We need the base of a pool crawler, the piece that everything else mounts on. Measure from the floor under its centre: x across, y along the travel, z up. Two rollers 92 mm in diameter turn about y ±142.5, z 45. Side plates close the ends at x ±158, each with 3.5 mm screws at (y, z) = (±20, 27), (±80, 27) and (±104, 98.5), and each pulls up with 100 N when the machine is lifted. Two 6 mm pegs on each plate, at (±55, 78), reach 3 mm into the base. A motor unit rests at z 35.6 on four points at x ±107, y ±61, each with a 3.5 mm screw. It is lowered in from above, and its two shaft noses, 24.5 mm in diameter, pass out through the base's ends at y 0, z 72. The outer shell stands at z 94.5 and shades the base. The top side screws pass through its 2.5 mm side walls. Its end panels, 198 mm wide, hang over the base's edge to z 91 and need backing. Two filter baskets, 208 x 72 mm, sit at z 97.5, centred on y ±107; their 190 x 24 mm inlets span y 77 to 101 and must get water from the floor. Round each inlet a spigot, 193 x 27 mm, reaches down 5.2 mm. Owners drop the baskets in without looking. Each basket has a key at both ends, at y ±78 and out to x ±112, which must land on the base if the basket is put in the wrong way round. It lives in chlorinated water; 10,000 a year.

The rollers leave a space between them for a tub and a space above them for a deck, so I make both as one ABS moulding with 3.5 mm walls. ABS will do because the shell keeps the sun off. The tub's floor is at z 22. Where the deck passes over the rollers it arches at 48.3 mm radius, which leaves 2.3 mm of air. The arch is 3 mm thick, and thins to 1.2 mm under the shell's edge at the deck's four corners.

The inlets lie further out than the tub's floor can reach beside the rollers. Each throat therefore starts at y 64 to 89 and leans outward as it rises. The two mould halves meet at a knee inside it, so it needs no slide.

Ribs round each basket seat slope back 7 to 8 mm at the top and steer a basket down from every side. The four ribs on the throats run down to z 30, where they end inside the leaning wall. If they ended at z 40, each foot would stand 1.5 mm out from the wall, hook over the steel and lock the part in its mould. The side screws go into 2.7 mm holes, which reach 15.5 mm in from x 158, in bosses that stand on the floor or the deck. Slides form these holes. Two groups of openings in the floor take drain flaps, and a row of holes beside each throat takes a rubber skirt.

CAD program (CadQuery, mm):

```python
"""Chassis."""

import math
import cadquery as cq

WALL = 2.5
DRAFT = 1.0
PIN_DRAFT = 0.6  # ribs, bosses and bores
COVE, THICK_COVE, RIB_COVE = 1.2, 1.7, 0.8  # inside corners of usual walls and of thick walls, and roots, where more would sink
PILOT = {2.9: 2.3, 3.5: 2.7, 4.2: 3.3}  # cored holes for thread-forming screws
ROLLER_Y, ROLLER_Z = 142.5, 45
DRIVE_Z = 72
FLOOR_Z, DECK_Z, TUB_Y, TUB_WALL, ARCH_R = 22, 94.5, 94, 3.5, 48.3
PLATE_X = 158
THROAT_X, THROAT_W, THROAT_Y, MOUTH_Y, KNEE_Y, KNEE_Z = 95, 24, 77, 64, 89, 55  # the throat leans out over the roller
SEAT_Z, SPIGOT_H, SPIGOT_WALL, GUIDES_TOP, GUIDE_LEAD, RIB_X = 97.5, 5.5, 1.5, 122, 7, 49
SKIRT_Y = 55
SKIRT_STEMS = (-84, -40, 40, 84)
STEM_D = 5
DRAINS, DRAIN_D = [(129, 50), (-129, -50)], 48
PLATE_SCREWS = [(s * y, z) for s in (1, -1) for y, z in ((20, 27), (80, 27), (104, 98.5))]  # y, z
PLATE_PEGS, PEG_D = [(55, 78), (-55, 78)], 6
BODY_ROWS = [(85, 171.8, 132, 153.5, 158.1, 122), (159, 170.3, 128, 151, 156.8, 112), (181, 167, 126, 148, 156.3, 106), (201, 153, 126, 138, 155.9, 98), (207.5, 141, 130, 128.5, 155.6, 90), (219, 52, 141, 50, 150.5, 30)]
PANEL_EDGE = [(99, 91, 1), (86, 130, 7)]
BOX_Z = 40
BOX_EARS = [(sx * 107, sy * 61) for sx in (1, -1) for sy in (1, -1)]
COVER_T = 4.4
DRIVE_NOSE_D = 24.5
BASKET_X = 104
BASKET_Y0 = 71
BASKET_Y1 = 143
BASKET_H = 77
BASKET_DRAFT = 1.2
BASKET_Y = (BASKET_Y0 + BASKET_Y1) / 2
KEY_Y = 29
SIDES = (0, 180)  # the crawler is the same both ways round
ALONG_X = "YZ"
ALONG_Y = "XZ"  # x across, z up; heights run toward -y


def slope(angle):
    return math.tan(math.radians(angle))


def mirrored(half):
    """The corners of a whole outline from those on its right side."""
    return [*half, *((-x, *rest) for x, *rest in reversed(half) if x)]


def outline(corners, height=0.0, inset=0.0, plane="XY"):
    """A closed outline through corners (x, y, radius), at a height above the plane, moved inward by inset."""
    points = [cq.Vector(*c[:2]) for c in corners]
    sense = math.copysign(1, sum(a.cross(b).z for a, b in zip(points, points[1:] + points[:1])))
    bends = []
    for k, point in enumerate(points):
        come, go = (point - points[k - 1]).normalized(), (points[(k + 1) % len(points)] - point).normalized()
        turn = math.atan2(come.cross(go).z, come.dot(go))
        left = cq.Vector(-(come + go).y, (come + go).x).normalized()
        point = point + left * (sense * inset / math.cos(turn / 2))
        radius = max(corners[k][2] - inset * sense * math.copysign(1, turn), 0.4) if corners[k][2] else 0
        reach = radius * math.tan(abs(turn) / 2)
        bends.append((point - come * reach, point + left * math.copysign(radius / math.cos(turn / 2) - radius, turn), point + go * reach))
    first = bends[0][0]
    sheet = cq.Workplane(plane).workplane(offset=height).moveTo(first.x, first.y)
    for (start, middle, end), (following, _, _) in zip(bends, bends[1:] + bends[:1]):
        if (end - start).Length > 1e-6:
            sheet = sheet.threePointArc(middle, end)
        sheet = sheet.lineTo(following.x, following.y)
    return sheet.close()


def oblong(x0, x1, y0, y1, radius=0):
    return [(x1, y0, radius), (x1, y1, radius), (x0, y1, radius), (x0, y0, radius)]


def stack(corners, levels):
    """A drafted solid: the outline at each level (height, inset)."""
    wires = [outline(corners, height, inset).val() for height, inset in levels]
    return cq.Workplane(obj=cq.Solid.makeLoft(wires, True))


def drafted(corners, start, end, angle=DRAFT, inset=0.0):
    """The outline drawn from start to end, narrowing by the angle."""
    return stack(corners, [(start, inset), (end, inset + abs(end - start) * slope(angle))])


def prism(corners, start, end, plane="XY"):
    return outline(corners, start, plane=plane).extrude(end - start)


def post(at, d, start, end, angle=PIN_DRAFT):
    """A round boss, pin or hole that is d across at its end and widens toward its start."""
    length = abs(end - start)
    toward = cq.Vector(0, 0, math.copysign(1, end - start))
    return cq.Workplane(obj=cq.Solid.makeCone(d / 2 + length * slope(angle), d / 2, length, cq.Vector(*at, start), toward))


def bore(at, d, start, end, plane="XY"):
    return cq.Workplane(plane).workplane(offset=start).moveTo(*at).circle(d / 2).extrude(end - start)


def together(*shapes):
    """All these solids on one workplane."""
    return cq.Workplane().newObject([solid for shape in shapes for solid in shape.solids().vals()])


def both_ways(*shapes):
    return together(*(shape.rotate((0, 0, 0), (0, 0, 1), turn) for turn in SIDES for shape in shapes))


def rooted(body, radius, shapes):
    """Adds walls, ribs or bosses, and rounds the corners at their roots."""
    joined = body.union(shapes)
    roots = cq.Compound.makeCompound(joined.edges().vals()).cut(*body.edges().vals(), *shapes.edges().vals())
    return joined.newObject(roots.Edges()).fillet(radius)


def body_plan(z, front, bow_x, bow_y, side_x, side_y, inset=0.0):
    """The body seen from above: bowed ends, round corners, straight sides."""
    front, bow_y, side_x = front - inset, bow_y - inset, side_x - inset
    corner_y = bow_y - (side_x - bow_x) * 2 * (front - bow_y) / bow_x
    plan = cq.Workplane("XY").workplane(offset=z).moveTo(side_x, -side_y)
    for s in (1, -1):
        plan = (
            plan.lineTo(s * side_x, s * side_y)
            .bezier([(s * side_x, s * corner_y), (s * bow_x, s * bow_y)], includeCurrent=True)
            .bezier([(0, s * (2 * front - bow_y)), (-s * bow_x, s * bow_y)], includeCurrent=True)
            .bezier([(-s * side_x, s * corner_y), (-s * side_x, s * side_y)], includeCurrent=True)
        )
    return plan.close()


def tub_side(depth=0.0):
    """The tub between the rollers, seen from the side."""
    lean = (DECK_Z - FLOOR_Z) * slope(DRAFT)
    return mirrored([(TUB_Y - lean - depth, FLOOR_Z + depth, 3.5 - depth * 0.8), (TUB_Y - depth + 0.1, DECK_Z + 3, 0)])


def deck_slab(start, end, inset):
    return body_plan(start, *BODY_ROWS[0][1:], inset).extrude(end - start)


def throat_corners():
    """Where a throat meets its basket."""
    return oblong(-THROAT_X, THROAT_X, -THROAT_Y - THROAT_W, -THROAT_Y, 1.5)


def side_view(corners, start, end, angle, more=0.0):
    """These corners (y, z) drawn across the throat's length, with draft from start to end."""
    across = drafted(oblong(-THROAT_X - more, THROAT_X + more, -150, 0), start, end, angle)
    return prism([(y, z, 0) for y, z in corners], -110, 110, ALONG_X).intersect(across)


def throat_halves():
    """The front throat, parted from its knee to its inner top edge: the part that opens upward and the part that opens downward."""
    top = SEAT_Z - SPIGOT_H
    knee, edge = (-KNEE_Y, KNEE_Z), (-THROAT_Y - 2, top)
    upper = [knee, edge, (-THROAT_Y - THROAT_W, top)]
    lower = [(-KNEE_Y - 0.4, FLOOR_Z), (-MOUTH_Y, FLOOR_Z), (-THROAT_Y, top), edge, knee]
    return side_view(upper, top, FLOOR_Z, PIN_DRAFT), side_view(lower, top, FLOOR_Z, -PIN_DRAFT)


def throat_walls():
    """Inside the tub, and where the throat bulges from it."""
    top, outer = SEAT_Z - SPIGOT_H, -THROAT_Y - THROAT_W - TUB_WALL - 0.3
    inside = [(TUB_WALL - MOUTH_Y, FLOOR_Z + 1), (TUB_WALL + 0.3 - THROAT_Y, top), (TUB_WALL + 0.2 - THROAT_Y, SEAT_Z), (outer + 0.1, SEAT_Z), (outer, DECK_Z - 1), (1.5 - TUB_Y, DECK_Z - 1), (2.5 - TUB_Y, FLOOR_Z + 1)]
    bulge = [(2 - TUB_Y, KNEE_Z - 5), (2 - TUB_Y, DECK_Z - 0.5), (outer - 1.2, DECK_Z - 0.5)]
    return side_view(inside, SEAT_Z, FLOOR_Z, -PIN_DRAFT, TUB_WALL), side_view(bulge, DECK_Z, FLOOR_Z, PIN_DRAFT, TUB_WALL)


def basket_socket():
    return stack(throat_corners(), [(SEAT_Z - SPIGOT_H, -SPIGOT_WALL - 0.25), (SEAT_Z - 1, -SPIGOT_WALL - 0.35), (SEAT_Z, -SPIGOT_WALL - 1.2)])


def fin(corners, at, plane):
    """A rib with these corners in the plane, 1.8 thick at its top and drafted down."""
    top, low = max(z for _, z in corners), min(z for _, z in corners)
    across = oblong(at - 0.9, at + 0.9, -200, 200) if plane == ALONG_X else oblong(-200, 200, -at - 0.9, -at + 0.9)
    return prism([(u, z, 0) for u, z in corners], at - 3, at + 3, plane).intersect(drafted(across, top, low, -PIN_DRAFT))


def basket_guides():
    """Sloped fins that lead the front basket onto its seat from every side: those on the deck, of which the outer three also back the end panel, and those on the throat."""
    _, front, bow_x, bow_y, *_ = BODY_ROWS[0]
    play = BASKET_H * slope(BASKET_DRAFT) - 0.5
    outer, inner, end, low, knee = play - BASKET_Y1, -BASKET_Y0 - play, BASKET_X - play, DECK_Z - 0.8, SEAT_Z + 3
    guides, on_throat = [], []
    for x in (-RIB_X, 0, RIB_X):
        back = (front - bow_y) * (x / bow_x) ** 2 + 5.8 - front
        guides.append(fin([(back, low), (back + 0.4, 127), (outer - GUIDE_LEAD - 1, 127), (outer - 0.1, knee), (outer, SEAT_Z), (outer + 10, SEAT_Z), (outer + 10.1, low)], x, ALONG_X))
    for s in (1, -1):
        on_throat.append(fin([(inner - 2, 30), (inner - 2, SEAT_Z), (inner, SEAT_Z), (inner + 0.1, knee), (inner + GUIDE_LEAD, GUIDES_TOP), (inner + GUIDE_LEAD + 2, GUIDES_TOP), (inner + GUIDE_LEAD + 3, 30)], s * RIB_X, ALONG_X))  # its foot ends inside the leaning wall, so that it doesn't hook over the mould
        ramp = fin([(s * end, low), (s * (end + 0.1), knee), (s * (end + GUIDE_LEAD), GUIDES_TOP), (s * (end + GUIDE_LEAD), low)], BASKET_Y + KEY_Y, ALONG_Y)
        guides.append(ramp.union(fin([(outer - 1, low), (outer - 0.7, GUIDES_TOP), (-BASKET_Y - 5, GUIDES_TOP), (-BASKET_Y - 4.7, low)], s * (end + GUIDE_LEAD + 0.4), ALONG_X)))
    return guides, on_throat


def side_boss(y, z, foot):
    """A screw boss that lies on the floor or the deck, against the side."""
    return prism([(y + 3.7, foot - 1, 0), (y + 3.4, z + 3.5, 3.2), (y - 3.4, z + 3.5, 3.2), (y - 3.7, foot - 1, 0)], PLATE_X - 17, PLATE_X - (WALL + 0.3 if z > DECK_Z else 1), ALONG_X)


def drain_holes(at):
    """Four openings round the hub that holds a drain flap."""
    x, y = at
    return (
        bore(at, DRAIN_D - 10, FLOOR_Z - 1, FLOOR_Z + 4)
        .cut(bore(at, 12, 0, 30))
        .cut(prism(oblong(x - 30, x + 30, y - 1.5, y + 1.5), 0, 30))
        .cut(prism(oblong(x - 1.5, x + 1.5, y - 30, y + 30), 0, 30))
        .union(bore(at, STEM_D, FLOOR_Z - 1, FLOOR_Z + 4))
    )


def nose_notch():
    r = DRIVE_NOSE_D / 2 + 0.8
    return mirrored([(r, DRIVE_Z - r, r - 0.5), (r + 0.8, DECK_Z + 2, 0)])


def arch(radius):
    return bore((-ROLLER_Y, ROLLER_Z), 2 * radius, -PLATE_X - 1, PLATE_X + 1, ALONG_X)


def under_deck(edge):
    c = edge.Center()
    return abs(c.z - (DECK_Z - TUB_WALL)) < 0.1 and abs(c.y) < TUB_Y + 12 and abs(c.x) < PLATE_X - 10


def make_chassis():
    tub = prism([(y, z, 0) for y, z, _ in tub_side(TUB_WALL)], -PLATE_X, PLATE_X, ALONG_X).intersect(
        drafted(oblong(-PLATE_X, PLATE_X, -150, 150), DECK_Z + 1, FLOOR_Z, PIN_DRAFT, TUB_WALL - 0.4)
    )
    (throat, bulge), (on_deck, on_throat) = throat_walls(), basket_guides()

    chassis = (
        prism(tub_side(), -PLATE_X, PLATE_X, ALONG_X)
        .union(deck_slab(DECK_Z - TUB_WALL, DECK_Z, 0.25))
        .union(both_ways(bulge))
    )
    chassis = chassis.edges().filter(under_deck).fillet(THICK_COVE)
    chassis = (
        chassis.cut(together(prism(oblong(-200, 200, -200, 200), DECK_Z, 120), tub.edges("not >Z").fillet(COVE)))
        .cut(both_ways(prism(oblong(-PANEL_EDGE[0][0] - 0.5, PANEL_EDGE[0][0] + 0.5, -200, -150), 80, 100).cut(deck_slab(70, 110, 1.9))))
        .union(both_ways(arch(ARCH_R + 3).intersect(deck_slab(DECK_Z - 1, 110, 5.5))))
        .cut(both_ways(arch(ARCH_R).intersect(prism(oblong(-200, 200, -200, 0), 90, 100))))
    )

    chassis = rooted(chassis, (COVE + RIB_COVE) / 2, both_ways(throat))
    for guide in both_ways(*on_deck).vals():
        chassis = rooted(chassis, RIB_COVE, cq.Workplane(obj=guide))
    chassis = chassis.union(both_ways(*on_throat))
    for half in throat_halves():
        corners = half.edges().filter(lambda e: abs(e.tangentAt(0.5).z) > 0.5 and not -KNEE_Y < e.Center().y < -THROAT_Y)
        chassis = chassis.cut(both_ways(corners.fillet(COVE)))
    chassis = chassis.cut(both_ways(basket_socket()))

    chassis = (
        chassis.union(both_ways(*(side_boss(y, z, DECK_Z if z > DECK_Z else FLOOR_Z + TUB_WALL) for y, z in PLATE_SCREWS)))
        .cut(
            both_ways(
                *(bore(at, PILOT[3.5], PLATE_X - 15.5, PLATE_X + 1, ALONG_X) for at in PLATE_SCREWS),
                *(bore(at, PEG_D + 0.1, PLATE_X - 5, PLATE_X + 1, ALONG_X) for at in PLATE_PEGS),
            )
        )
        .cut(both_ways(*(drafted(oblong(PLATE_X - 15, PLATE_X - 5, y - 1.8, y + 1.8), DECK_Z - 4, DECK_Z - 0.2, 3) for y, z in PLATE_SCREWS if z > DECK_Z)))
    )

    chassis = rooted(chassis, RIB_COVE, together(*(post(at, 7, FLOOR_Z + 1, BOX_Z - COVER_T) for at in BOX_EARS)))
    chassis = chassis.cut(together(*(post(at, PILOT[3.5] - 0.2, BOX_Z, FLOOR_Z + 2, 0.5) for at in BOX_EARS)))
    ribs = together(*(drafted(oblong(x - 0.9, x + 0.9, 1 - MOUTH_Y, MOUTH_Y - 1), FLOOR_Z + 1, FLOOR_Z + 8, PIN_DRAFT) for x in (-60, 0, 60)))
    chassis = rooted(chassis, RIB_COVE, ribs)

    return (
        chassis.cut(together(*(drain_holes(at) for at in DRAINS)))
        .cut(both_ways(*(bore((x, -SKIRT_Y), STEM_D, FLOOR_Z - 1, FLOOR_Z + 4) for x in SKIRT_STEMS)))
        .cut(both_ways(prism(nose_notch(), PLATE_X - 5, PLATE_X + 1, ALONG_X)))
    )


result = make_chassis()
```
